- Carries a palletizing robot on top of its steel stand. 1,000 a year.
- Datum: plate centre; X across, Y to the rear. The robot's axis is at X0, Y−130.
- Robot foot: 455 mm square, hollow for 375 mm across in the middle. From the robot's axis it has eight holes for M20 at (±195, ±140) and (±140, ±195), and 12 mm dowels at (±195, −95). It needs a flat seat.
- Below: four 125 mm square steel tubes, centred at (±287.5, ±337.5), with rails of the same tube between them, all permanently joined to the plate.
- Loads: 6 kN down, 8 kN m tipping in any direction, 4.6 kN m about the vertical, and 20 kN m once if the robot hits its hard stop.
- Dusty and sometimes wet. No water may collect inside the foot.

The plate joins steel tubes for good, so it is weldable S235, plasma-cut from 30 mm. Its 700 × 800 mm outline ends flush with the posts.

Welding pulls a plate out of flat, so the seat is milled and drilled afterwards. Only a frame is milled: 462 mm square, 2 mm deep, round a 220 mm island that the hollow foot never touches. That leaves 3.5 mm round the foot.

The eight M20 threads go through the remaining 28 mm, 1.4 diameters. The front four do not come out in the open: from the robot's axis, those at (±140, −195) end on the front rail, and those at (±195, −140) at its inner edge, where its weld runs. A tap that stopped there would leave its lead of three turns, 7.5 mm, unfinished: 20.5 mm of full thread, for screws that reach 24 mm deep. So drill and tap go on 10 mm into the rail. The stand's designer is asked to show these four holes in the rail, and to leave its weld out for 40 mm under each of the outer two. Tipping pulls 8,000 × 0.24/0.2305 = 8.3 kN on the worst screw. The hard stop puts 20,000/(8 × 0.24) = 10.4 kN of shear on each, which the clamped joint carries by friction.

The dowel holes are reamed 15 mm deep and stay blind. Four 8 mm holes in the island drain it, and also hold the plate for machining. Alone they would leave up to 2 mm of water in the frame round it, inside the foot. So four more 8 mm holes go right through the frame, at (±125, ±125) from the robot's axis: they lie within the foot's hollow and clear of the rails.

CAD program (build123d, mm):

```python
"""Top plate."""

import math
from dataclasses import dataclass, replace
from build123d import *

WAYS = {"+X": (1, 0, 0), "-X": (-1, 0, 0), "+Y": (0, 1, 0), "-Y": (0, -1, 0), "+Z": (0, 0, 1), "-Z": (0, 0, -1)}
PITCH = {3: 0.5, 4: 0.7, 5: 0.8, 6: 1, 8: 1.25, 10: 1.5, 12: 1.75, 16: 2, 20: 2.5}
CLEARANCE = {3: 3.4, 4: 4.5, 5: 5.5, 6: 6.6, 8: 9, 10: 11, 12: 13.5, 16: 17.5, 20: 22}
COUNTERBORE = {4: 8, 5: 10, 6: 11, 8: 14, 10: 18, 12: 20, 16: 26, 20: 40}
POINT = math.tan(math.radians(20)) / 2  # length of a 140 degree drill point, in diameters
EDGE = 0.4  # chamfer on turned and cut edges


def facing(way, x=0, y=0, z=0):
    return Plane((x, y, z), x_dir=(0, 1, 0) if "X" in way else (1, 0, 0), z_dir=WAYS[way])


def corners(x, y):
    return (x, y), (-x, y), (-x, -y), (x, -y)


@dataclass
class Feature:
    plane: Plane  # the face that it starts from; its z points out of the metal

    def at(self, place):
        return replace(self, plane=Plane(place * self.plane.location))


@dataclass
class Holes(Feature):
    spots: tuple
    d: float
    depth: float
    kind: str = "drill"  # or "tap", "ream"
    through: bool = True
    sink: tuple = ()  # counterbore above the plane: diameter, height
    run_out: float = 2.5  # a blind thread is drilled so many pitches deeper

    @property
    def drilled(self):
        return self.depth + (0 if self.through else self.run_out * PITCH[self.d] if self.kind == "tap" else 0.5 if self.kind == "ream" else 0)

    @property
    def core(self):
        return round(self.d - {"tap": PITCH.get(self.d), "ream": 0.2, "drill": 0}[self.kind], 2)

    @property
    def places(self):
        return [self.plane.location * Pos(*spot) for spot in self.spots]


@dataclass
class Bolting(Feature):
    """A screwed joint: the plane is the joint face, and the heads stand a grip above it."""
    spots: tuple
    size: int
    length: float
    grip: float
    sink: float = 0
    wall: float = 0  # tapped right through a wall so thick
    standard: str = "ISO4762"

    @property
    def clear(self):
        return Holes(self.plane.offset(self.grip), self.spots, CLEARANCE[self.size], self.grip, sink=(COUNTERBORE[self.size], self.sink) if self.sink else ())

    @property
    def tapped(self):
        return Holes(self.plane, self.spots, self.size, self.wall or math.ceil(self.length - self.grip + 2 * PITCH[self.size]), "tap", bool(self.wall))

    @property
    def places(self):
        return self.clear.places


TUBE_R = 9
PEDESTAL_W = 700
PEDESTAL_D = 800
PEDESTAL_Y = 130
TOP_T = 30
SEAT_W, SEAT_ISLAND, SEAT_R, SEAT_DEPTH = 462, 220, 12, 2  # a frame under the robot's foot, milled flat after welding
SEAT_DRAINS = Holes(facing("+Z", 0, -PEDESTAL_Y, TOP_T), (*corners(80, 80), *corners(125, 125)), 8, TOP_T)  # in island and frame; the island's four also fix the plate for machining
FOOT_T = 30
FOOT_BOLTS = Bolting(Plane.XY, (*corners(195, 140), *corners(140, 195)), 20, 55, 31, wall=TOP_T - SEAT_DEPTH, standard="ISO4017")  # the front four are drilled and tapped 10 on into the front rail
FOOT_DOWELS = Holes(facing("-Z"), ((95, 195), (95, -195)), 12, FOOT_T, "ream")


def outline(points, plane=Plane.XY, radius=0):
    """A face through corners (x, y) or (x, y, radius)."""
    run = []
    for before, here, after in zip([points[-1], *points], points, [*points[1:], points[0]]):
        corner, r = Vector(*here[:2]), here[2] if len(here) > 2 else radius
        if not r:
            run.append([corner])
            continue
        a, b = ((Vector(*p[:2]) - corner).normalized() for p in (before, after))
        half = math.acos(a.dot(b)) / 2
        run.append([corner + a * (r / math.tan(half)), corner + (a + b).normalized() * (r / math.sin(half) - r), corner + b * (r / math.tan(half))])
    edges = []
    for here, after in zip(run, run[1:] + run[:1]):
        edges += [Edge.make_three_point_arc(*here)] if len(here) > 1 else []
        edges.append(Edge.make_line(here[-1], after[0]))
    face = Face(Wire(edges))
    return plane * (face if face.normal_at().Z > 0 else -face)


def spin(points, plane=Plane.XY, mode=Mode.ADD):
    """Revolves (radius, z) corners about the plane's normal."""
    return revolve(outline(points, Plane(plane.origin, plane.x_dir, -plane.y_dir)), Axis(plane.origin, plane.z_dir), mode=mode)


def drill(*patterns):
    cuts = []
    for holes in patterns:
        r, core = holes.d / 2, holes.core / 2
        line = [(0, holes.sink[1]), (holes.sink[0] / 2, holes.sink[1]), (holes.sink[0] / 2, 0), (r, 0)] if holes.sink else [(0, 0), (r, 0)]
        line.append((r, -holes.depth))
        if not holes.through and core < r:
            line += [(core, -holes.depth), (core, -holes.drilled)]
        line.append((0, -holes.drilled - (0 if holes.through else POINT * holes.core)))
        cutter = spin(line, mode=Mode.PRIVATE)
        cuts += [place * cutter for place in holes.places]
    add(cuts, mode=Mode.SUBTRACT)


TOP_PLATE_HOLES = [holes.at(Pos(0, -PEDESTAL_Y, TOP_T - SEAT_DEPTH) * Rot(0, 0, -90)) for holes in (FOOT_BOLTS.tapped, Holes(Plane.XY, FOOT_DOWELS.spots, 12, 15, "ream", False))]

with BuildPart() as plate:
    with BuildSketch():
        RectangleRounded(PEDESTAL_W, PEDESTAL_D, TUBE_R)
    extrude(amount=TOP_T)
    with BuildSketch(SEAT_DRAINS.plane):
        RectangleRounded(SEAT_W, SEAT_W, SEAT_R)
        Rectangle(SEAT_ISLAND, SEAT_ISLAND, mode=Mode.SUBTRACT)
    extrude(amount=-SEAT_DEPTH, mode=Mode.SUBTRACT)
    levels = plate.edges().group_by(Axis.Z)
    chamfer(levels[0] + levels[-1], EDGE)
    drill(SEAT_DRAINS, *TOP_PLATE_HOLES)

result = plate.part
```
